The nut that holds the propeller is also the last thing that the water leaves, so it should close the flow smoothly behind the hub.

From the hub's rear face, which is zero, the shaft stands out 8 mm with an M8 × 1 thread. The hub is 21.5 mm across. The duct's outlet plane is at 21 mm, and nothing may stick out past it, since vehicles get set down on that end.

Torque goes through a cross pin, so the nut only clamps the hub, tightened to 3 N m. It comes off with an ordinary open spanner at each seal change, once the duct has been removed, and goes back on with locking compound. It works in salt water, and 400 are needed each year.

The nut starts at the hub's 21.5 mm and closes in an ogive of 24 mm radius to a near point at 16.5 mm, 4.5 mm inside the duct's outlet. A flat-ended nut would leave a wake as wide as the hub.

The thread is blind, tapped 9.5 mm deep for the 8 mm of shaft, so the nut always seats on the hub before the shaft can reach the bottom.

Two flats, 19 mm across, take a spanner and cut only 1.25 mm from each side, so they disturb the outline little.

It is 316, because the thread is undone often in salt water, where a coated aluminium thread would soon wear bare. The nut is turned from bar: tapped first, then the ogive, and last the flats are milled. Polishing and passivating finish it.

The model, in build123d:

```python
"""Propeller nut."""

from build123d import *

EDGE = 0.3
HUB_D = 21.5
NUT_L, NUT_RIM, NUT_OGIVE_R, NUT_TIP_D = 16.5, 3, 24, 0.6
NUT_FLATS = 19
NUT_THREAD_D, NUT_PITCH, NUT_TAP, NUT_DRILL = 8, 1, 9.5, 11.2
UP = (Align.CENTER, Align.CENTER, Align.MIN)


def section(*corners):
    """Half section of a turned piece, from its corners: (diameter, z) or (diameter, z, chamfer)."""
    with BuildSketch(Plane.XZ) as sketch:
        Polygon(*[(c[0] / 2, c[1]) for c in corners], align=None)
        for d, z, size in (c for c in corners if len(c) == 3):
            chamfer(sketch.vertices().sort_by_distance((d / 2, z, 0))[0], size)
    return sketch.sketch


def tapped(d, pitch, tap, drill):
    """Half section of a blind tapped hole that runs down from z = 0."""
    core = d - pitch
    return section((0, 0), (d, 0), (d, -tap), (core, -tap), (core, -drill), (0, -drill - 0.18 * core))


def tapped_hole(d, pitch, tap, drill):
    with BuildPart() as hole:
        revolve(tapped(d, pitch, tap, drill), Axis.Z)
    return hole.part


with BuildPart() as nut:
    with BuildSketch(Plane.XZ):
        with BuildLine():
            ogive = RadiusArc((NUT_TIP_D / 2, NUT_L), (HUB_D / 2, NUT_RIM), NUT_OGIVE_R)
            Polyline(ogive @ 1, (HUB_D / 2, EDGE), (HUB_D / 2 - EDGE, 0), (0, 0), (0, NUT_L), ogive @ 0)
        make_face()
    revolve(axis=Axis.Z)
    Box(NUT_FLATS, 2 * HUB_D, NUT_L, align=UP, mode=Mode.INTERSECT)
    with Locations(Rot(180, 0, 0)):
        add(tapped_hole(NUT_THREAD_D, NUT_PITCH, NUT_TAP, NUT_DRILL), mode=Mode.SUBTRACT)

result = nut.part
```
